A drone's antenna, which also holds its compass, needs a seat on top of a thin mast. Your part joins the two and keeps the antenna pointing the right way.

Datum: the centre of the antenna's flat base, x to the tail, z up. The antenna is 52 mm across and weighs 32 g. It has M3 inserts, 6 mm deep, on a 20 mm radius at ±60°. A rubber boot round its lead, 8.8 mm in diameter, reaches down to z = -8. The mast is an 11.11 mm tube with a 1.2 mm wall, and its top is at z = -8. At z = -15.5 it has a 2.05 mm hole facing forward.

Screws for the antenna must be reached from below with a straight key. Hard landings give 3 g. Avoid magnetic metal. Exposed to rain and hose water. We build 200 a year.

The antenna weighs little, so the work lies in alignment and access. I turn the head from 6061 bar, since it is round and must not be magnetic, and drill its screw holes in a jig.

On top is a 52 mm disc, 2 mm thick, which backs the whole of the antenna's base. Two 3.4 mm holes pass M3 x 6 screws, which then reach 4 mm into the inserts. Below the disc the body tapers from 26 mm to a 19 mm boss, so a key at 20 mm radius has a straight way up.

The socket is 11.3 mm in bore and 12 mm deep. Above it a 9 mm hole fits the lead's boot, and the step between the two stops the mast.

An M3 cross hole, 4.5 mm above the lower end, takes a dog-point screw. Its tip enters the mast's hole and sets the compass's direction.

CAD program (FreeCAD, mm):

```python
"""Mast head. Its lower end is on z = 0 here, so the brief's datum, the antenna's base, is at z = 20."""

import math
import FreeCAD as App
import Part
from FreeCAD import Vector

CLEAR = {3: 3.4, 4: 4.5, 5: 5.5, 6: 6.6}
PLUG_WAY_D = 9
MAST_BORE = 11.3
MAST_BOSS_D = 19
PUCK_D = 52
HEAD_H = 20
HEAD_SOCKET = 12
DISH_T = 2
PUCK_SCREW_R, PUCK_ANGLES = 20, (-60, 60)


def polar(r, angle):
    return r * math.cos(math.radians(angle)), r * math.sin(math.radians(angle))


def half_section(points):
    """A face to revolve about Z, through (radius, z)."""
    corners = [Vector(r, 0, z) for r, z in points]
    return Part.Face(Part.makePolygon(corners + corners[:1]))


HEAD_SCREW_Z = 4.5
PUCK_HOLES = [polar(PUCK_SCREW_R, a) for a in PUCK_ANGLES]
HEAD_OUTSIDE = [(MAST_BOSS_D / 2 - 1.5, 0), (MAST_BOSS_D / 2, 1.5), (MAST_BOSS_D / 2, 8), (13, HEAD_H - DISH_T), (PUCK_D / 2, HEAD_H - DISH_T), (PUCK_D / 2, HEAD_H)]

part = half_section([(0, 0), *HEAD_OUTSIDE, (0, HEAD_H)]).revolve(Vector(0, 0, 0), Vector(0, 0, 1), 360)
part = part.cut(Part.makeCylinder(MAST_BORE / 2, HEAD_SOCKET + 1, Vector(0, 0, -1)))
part = part.cut(Part.makeCylinder(PLUG_WAY_D / 2, HEAD_H + 2, Vector(0, 0, -1)))
part = part.cut(Part.makeCylinder(1.5, MAST_BOSS_D / 2 + 1, Vector(0, 0, HEAD_SCREW_Z), Vector(-1, 0, 0)))  # M3 set screw
for x, y in PUCK_HOLES:
    part = part.cut(Part.makeCylinder(CLEAR[3] / 2, HEAD_H + 2, Vector(x, y, -1)))

result = part
Part.show(result)
```
